Design the contact that takes 35 mA from the flat underside of a button cell to the board below it. Measured from the board's top face, the cell stands anywhere from 0.8 to 1.7 mm up, normally 0.95, and is flat to 4.5 mm from the axis. Press with at least 0.3 N at the far end and at most 1.5 N at the near one. A slot 4.3 x 1.4 mm lies in the middle of the board, with a glass switch 0.1 mm below the surface that mustn't be touched. Round the contact is a plastic ring, 8.0 mm inside and 0.8 mm high. In line with the slot it has a way 1.8 mm wide across its top, with its floor at 0.5 mm. Solder must not carry the contact's force. The capsule is posted, dropped and then used once, for 8 hours. Quantity is 50,000 a year.

A single leaf would lever its foot off the board and load the solder. Two equal wings in an open V cancel each other's moment, so the foot only presses down. The foot is 3.8 mm wide and bridges the 1.4 mm slot, bearing 1.2 mm on each side.

It is stamped from 0.05 mm spring-hard 301 strip and gilded for a sound contact. The wings lie in line with the slot and taper from 3.8 mm toward 1.2 mm, which spreads the bending and lets the tips dip into the ring's ways. They rise at 36 degrees, so that the crests stand 2.25 mm high when free. Each wing gives about 0.38 N/mm, and the two press with 0.42 N at 1.7 mm and 1.10 N at 0.8 mm. There each crest bears 0.55 N at 3.6 mm from the foot, which puts 2.0 N mm on 3.8 x 0.05 mm: about 1250 MPa, hence the hard temper.

Formed only to the cell's normal 0.95 mm, the crests would press with nothing from there up to 1.7 mm. Strip of 0.06 mm would be too stiff. Each wing would give about 0.66 N/mm, so the two would gain 1.18 N over the cell's 0.9 mm of travel, where 1.2 N is allowed. Strip 5% too thick is 16% stiffer and would miss that. With 0.05 mm the gain is 0.68 N, and strip 5% too thick presses with 1.28 N at 0.8 mm, still within the 1.5 N.

Two rails, 0.4 mm wide and 4.8 mm long, run beside the foot on narrow necks. They are soldered by their ends and carry only current. The tips are level when free and turn down as the cell flattens the wings, which lets the crests wipe without digging in. Turned down from the start, they would strike the floor of the ring's ways.

CAD program (build123d, mm):

```python
"""Positive contact, drawn free, as it is formed; the cell normally presses it to 0.95 mm. An open V whose two crests wipe on the cell's can. Its foot neither turns nor lifts under them, so the rails' solder carries only current."""

import math
from build123d import *

FREE_H = 2.25  # the crests' height above the board when free; the cell presses them down to between 1.7 and 0.8
PLUS_T, PLUS_BEND, PLUS_ANGLE = 0.05, 0.5, 36
PLUS_FOOT_L, PLUS_ROOT_W, PLUS_TIP_W = 0.5, 3.8, 1.2
RAIL_L, RAIL_W, RAIL_SLOT, PLUS_CORNER = 4.8, 0.4, 0.3, 0.1  # a neck as wide as a rail crosses the slot
TIP_L = 0.15  # level when free; it turns down as the wing is pressed flat, and stays clear of the way's floor


def polar(radius, angle):
    return radius * math.cos(math.radians(angle)), radius * math.sin(math.radians(angle))


def bent_line(start, heading, runs, radius):
    """The middle line of a bent strip. Each run is a straight length, and the bend that follows it (anticlockwise is positive)."""
    with BuildLine() as line:
        at = Vector(start)
        for length, turn in runs:
            if length:
                at = PolarLine(at, length, heading) @ 1
            if turn:
                at = JernArc(at, polar(1, heading), radius, turn) @ 1
            heading += turn
    return line.wire()


def leaf_length(rise, angle):
    """The straight part of a leaf that climbs by rise, through a bend at each of its ends."""
    in_bends = (2 * PLUS_BEND + PLUS_T) * (1 - math.cos(math.radians(angle)))
    return (rise - in_bends) / math.sin(math.radians(angle))


PLUS_RUNS = [(PLUS_FOOT_L / 2, PLUS_ANGLE), (leaf_length(FREE_H - PLUS_T, PLUS_ANGLE), -PLUS_ANGLE), (TIP_L, 0)]  # one wing, from the foot's middle
RAIL_IN, RAIL_OUT = PLUS_ROOT_W / 2 + RAIL_SLOT, PLUS_ROOT_W / 2 + RAIL_SLOT + RAIL_W

line = bent_line((0, PLUS_T / 2), 0, PLUS_RUNS, PLUS_BEND + PLUS_T / 2)
root, tip = PLUS_FOOT_L / 2, line.bounding_box().max.X + PLUS_T
with BuildPart() as contact:
    with BuildSketch(Plane.XZ):
        trace(line.edges(), line_width=PLUS_T)
    extrude(amount=PLUS_ROOT_W / 2, both=True)
    with BuildSketch():
        Polygon((root, -PLUS_ROOT_W / 2), (tip, -PLUS_TIP_W / 2), (tip, PLUS_TIP_W / 2), (root, PLUS_ROOT_W / 2), align=None)
    extrude(amount=2 * FREE_H, mode=Mode.INTERSECT)
    mirror(about=Plane.YZ)
    with BuildSketch() as foot:
        Rectangle(PLUS_FOOT_L, PLUS_ROOT_W)
        Rectangle(RAIL_W, 2 * RAIL_OUT)
        with GridLocations(0, RAIL_IN + RAIL_OUT, 1, 2):
            Rectangle(RAIL_L, RAIL_W)
        fillet(foot.vertices().filter_by(lambda v: abs(v.Y) > RAIL_IN - PLUS_CORNER), PLUS_CORNER)
    extrude(amount=PLUS_T)

result = contact.part
```
